Job: to drive a pressure pad against a lamp tube when a small hand knob is turned.

Positions are from the outer face of a tapped boss, inward positive:
- The boss has M10 × 1.5 thread right through, 16 mm long. The part is screwed in from outside.
- The pad sits beyond the boss, with a flat-bottomed bore 8.2 mm across and 7 mm deep. It must stay on the part but not turn with it. A snap ring of 0.8 mm wire, for an 8 mm shaft, lies 2.5 mm inside the pad's rear face.
- The pad's rear face must move from about 16.5 mm to at least 39.5 mm.
- The knob has an 8 mm bore, 15 mm deep, and a 3 mm cross pin 3.8 mm from its face. It must stay outside the boss.

Torque is up to 5 N m, and thrust then about 3.8 kN. Indoor use, 3,000 a year.

Travel sets the length. A 40 mm thread spans the 16 mm boss and gives the pad about 24.5 mm of movement before the knob meets the boss, about 1.5 mm more than asked.

The stud is C45, turned from bar and zinc plated. Its inner end is an 8 mm point, 7.5 mm long. That is 0.5 mm more than the pad's bore is deep, so the end of the point bears and the shoulder stays clear. A 30° lead narrows the point to a 5.5 mm land. The small land keeps friction low, so the pad stands still on the tube, and the lead spreads the snap ring on assembly. A groove 0.4 mm deep and 1.2 mm wide holds the ring.

The outer end is a 7.9 mm spigot, 14 mm long. Its 3 mm cross hole is 4.3 mm from the shoulder, which leaves the knob 0.5 mm clear so that the pin alone places it.

The part in CadQuery (millimetres):

```python
"""Lock stud: z from the inner end of its thread, not from the boss, and inward positive; the pad's rear face is at z = 0.5."""

from math import radians, tan
import cadquery as cq

FIT, KNOB_GAP = 0.1, 0.5  # a knob's play on its spigot and to the shoulder, so that the pin alone places it
THREAD_LEAD, END_CHAMFER = 0.75, 0.5
T_WIDE = 27
WING_PIN_Z = 3.8
WING_BORE, WING_BORE_L = 8, 15
PIN_D = 3
STUD_D = 10
STUD_L = 40
STUD_TIP_D, STUD_TIP_L, STUD_LAND_D, STUD_LEAD = 8, 7.5, 5.5, 30  # a thrust point after DIN 6332, which turns on the floor of the pad's bore
RING_WIRE = 0.8
RING_Z = 3
GROOVE_W = 1.2
LEAD_L = (STUD_TIP_D - STUD_LAND_D) / 2 / tan(radians(STUD_LEAD))


def cross_hole(z):
    return cq.Workplane("YZ", origin=(0, 0, z)).circle(PIN_D / 2).extrude(T_WIDE / 2, both=True)


shank = cq.Workplane("XY").circle(STUD_D / 2).extrude(-STUD_L).edges("%CIRCLE").chamfer(THREAD_LEAD)

tip = (
    cq.Workplane("XZ")
    .polyline([
        (0, 0),
        (STUD_TIP_D / 2, 0),
        (STUD_TIP_D / 2, RING_Z - GROOVE_W / 2),
        (STUD_TIP_D / 2 - RING_WIRE / 2, RING_Z - GROOVE_W / 2),
        (STUD_TIP_D / 2 - RING_WIRE / 2, RING_Z + GROOVE_W / 2),
        (STUD_TIP_D / 2, RING_Z + GROOVE_W / 2),
        (STUD_TIP_D / 2, STUD_TIP_L - LEAD_L),
        (STUD_LAND_D / 2, STUD_TIP_L),
        (0, STUD_TIP_L),
    ])
    .close()
    .revolve(360, (0, 0, 0), (0, 1, 0))
)

spigot = (
    cq.Workplane("XY", origin=(0, 0, -STUD_L))
    .circle((WING_BORE - FIT) / 2)
    .extrude(-(WING_BORE_L - 1))
    .faces("<Z")
    .edges()
    .chamfer(END_CHAMFER)
)

stud = shank.union(tip).union(spigot).cut(cross_hole(-STUD_L - KNOB_GAP - WING_PIN_Z))

result = stud
```
